- Two of these, face to face, form a small robot's forearm, on the left and on the right.
- Datum: elbow axis is z, with z = 0 on the joint between the halves; the wrist lies toward -y.
- Elbow motor: drive horn on one side and free idler on the other, faces at z = ±21, each 18 mm round. Each has a key 2 x 1.1 mm from y = 8.2 to -7 and four pilots on a 13 mm circle at 45°. The forearm slides on toward +y.
- Motor body: 30 mm thick, 10.5 mm radius round the axis, with a tail 30.5 mm long. The forearm swings 120° from square to the tail, away from it.
- Fist: a tongue 6 mm thick and 12 mm wide enters at y = -67. It widens to 17 mm round its holes at x = ±5, y = -59.
- Load: 50 g at y = -99; 1.37 N m if the motor is blocked.
- 4,000 a year.

With 4,000 a year, one shape for all four positions is worth having. Each half has a screw well at x = 5 and a pilot boss at x = -5; turned to face its twin, each well meets a pilot. Two long screws then clamp the halves and the fist's tongue between them.

The half is also the elbow's yoke, so it is moulded in PA6-GF30, with 2 mm walls, instead of a softer cover plastic. An ear 20 mm wide reaches round the horn. At its root a blocked motor causes 1370 / (2 x 20² / 6) = 10 MPa. The keyway is open at the end, so the forearm slides on.

The wrist's pilot suits this resin: a 2 mm tapping screw in it should have a 1.7 mm pilot, as in the drive horn. The cored hole has that size halfway down, and narrows from 1.82 mm at its mouth to 1.65 mm at the tip of the 2 x 16 screw, 8 mm deep. With the 1.6 mm pilot of unfilled plastics it would narrow from 1.72 mm to 1.55 mm, and the screw would drive hard and strain the boss.

The shell's mouth slants from 22 mm below the axis in the middle to 13 mm at the side, to clear the motor, and a bulkhead closes it. The forearm slims from 23 mm to 14 mm a side toward the wrist. A half-slot 3.1 mm deep takes the tongue. A shallow crease marks the cuff.

The part in CadQuery (millimetres):

```python
"""Forearm half. Two of these face each other; each has one screw well and one pilot boss at the wrist."""

import math
import cadquery as cq

RIB_DRAFT = 0.6
SHELL_DRAFT = 3
CLEAR = 2.4
PILOT = 1.7  # in glass-filled resin
BOSS = 4.4
WELL = 4.6  # takes a pan head
YOKE = 21  # servo's middle to the yoke's inside
HORN_PCD = 13
HORN_HOLES = [(HORN_PCD / 2 * math.cos(math.radians(a)), HORN_PCD / 2 * math.sin(math.radians(a))) for a in (45, 135, 225, 315)]
EAR_R, EAR_HOLE = 10, 6.4
KEY = (-8.2, 7)
KEY_W = 2
KEY_PLAY = 0.05
FOREARM, FOREARM_HALF, FOREARM_WALL, WRIST_HALF = 67, 14, 2, 14
CUFF = 25
FOREARM_MOUTH = [(-22, 0), (-13, YOKE)]  # slanted edge that clears the elbow servo
WRIST_SCREW, WRIST_PITCH, TANG = 59, 10, 3
CREASE_W = 1.2
CREASE_DEPTH = 0.5


def slope(angle):
    return math.tan(math.radians(angle))


def side_prism(points):
    """A profile in y and z, extruded across the whole width."""
    return cq.Workplane("YZ").polyline(points).close().extrude(20, both=True)


def ear(root):
    """A yoke arm round the origin, with the horn's holes and keyway; its root lies at y = root."""
    half = KEY_W / 2 + KEY_PLAY
    return (
        cq.Workplane("XY", origin=(0, 0, YOKE))
        .moveTo(-EAR_R, root)
        .lineTo(EAR_R, root)
        .lineTo(EAR_R, 0)
        .threePointArc((0, EAR_R), (-EAR_R, 0))
        .close()
        .extrude(FOREARM_WALL)
        .pushPoints([(0, 0)])
        .circle(EAR_HOLE / 2)
        .cutBlind(FOREARM_WALL)
        .pushPoints(HORN_HOLES)
        .circle(CLEAR / 2)
        .cutBlind(FOREARM_WALL)
        # The yoke slides on sideways: the keyway opens with a lead-in at the edge, and its round end is the stop.
        .pushPoints([(0, (EAR_R + 1 - KEY[1]) / 2)])
        .slot2D(EAR_R + 1 + KEY[1] + 2 * KEY_PLAY, 2 * half, 90)
        .cutBlind(FOREARM_WALL)
        .polyline([(-half, EAR_R - 1.2), (half, EAR_R - 1.2), (half + 1.4, EAR_R + 1.2), (-half - 1.4, EAR_R + 1.2)])
        .close()
        .cutBlind(FOREARM_WALL)
    )


def post(d, height, draft=RIB_DRAFT):
    """A drafted boss or core pin: d across at z = 0, wider toward its root above."""
    return cq.Workplane(obj=cq.Solid.makeCone(d / 2, d / 2 + height * slope(draft), height))


def pilot_hole(depth, d=PILOT):
    """A cored hole for a tapping screw, from its mouth at z = 0 upward."""
    return post(d + depth * slope(RIB_DRAFT), depth, -RIB_DRAFT)


def forearm_form(inset=0):
    """Origin on the elbow axis, which is z; the wrist lies toward -y."""
    top, start = YOKE + FOREARM_WALL - inset, FOREARM_MOUTH[1][0]
    end = start + inset
    profile = [  # slims toward the wrist
        (-FOREARM - 1, 0),
        (end, 0),
        (end, top),
        (-32, top),
        (-FOREARM - 1, WRIST_HALF - inset),
    ]
    return (
        cq.Workplane("XY")
        .center(0, inset - FOREARM / 2)
        .rect(2 * (FOREARM_HALF - inset), FOREARM)
        .extrude(top + 1, taper=SHELL_DRAFT)
        .intersect(side_prism(profile))
        .edges()
        .filter(lambda e: e.Center().z > 1 and e.Center().y < start - 1)
        .fillet(2.8 - inset)
    )


(mouth, _), (start, _) = FOREARM_MOUTH
well, pilot = (WRIST_PITCH / 2, -WRIST_SCREW, TANG), (-WRIST_PITCH / 2, -WRIST_SCREW, TANG)

# bulkhead under the elbow
bulkhead = side_prism([(mouth - 1.6, 0), (mouth - 0.6, 0), (mouth - 0.3, YOKE + 1), (mouth - 1.9, YOKE + 1)])
cavity = (
    forearm_form(FOREARM_WALL)
    .cut(post(WELL + 2.6, YOKE).translate(well))
    .cut(post(BOSS, YOKE).translate(pilot))
    .cut(bulkhead)
)

half = (
    forearm_form()
    .cut(cavity)
    .cut(side_prism([*FOREARM_MOUTH, (0, YOKE), (0, 0)]))
    .union(ear(start))
)
crease = cq.Workplane("XY").box(2 * FOREARM_HALF, CREASE_W, 2 * CREASE_DEPTH)
half = half.cut(crease.translate((0, -CUFF, YOKE + FOREARM_WALL)))

# slot for the fist's tang
tang_slot = cq.Workplane("XY").box(WRIST_PITCH + 2.4, 8, 2 * TANG + 0.2)
half = half.cut(tang_slot.translate((0, -FOREARM, 0)))

screw_hole = cq.Workplane("XY").circle(CLEAR / 2).extrude(3 * FOREARM_WALL / 2, both=True)
half = (
    half.cut(screw_hole.translate(well))
    .cut(post(WELL, YOKE).translate((well[0], well[1], well[2] + FOREARM_WALL)))
    .cut(pilot_hole(WRIST_HALF - TANG).translate(pilot))
)

result = half
```
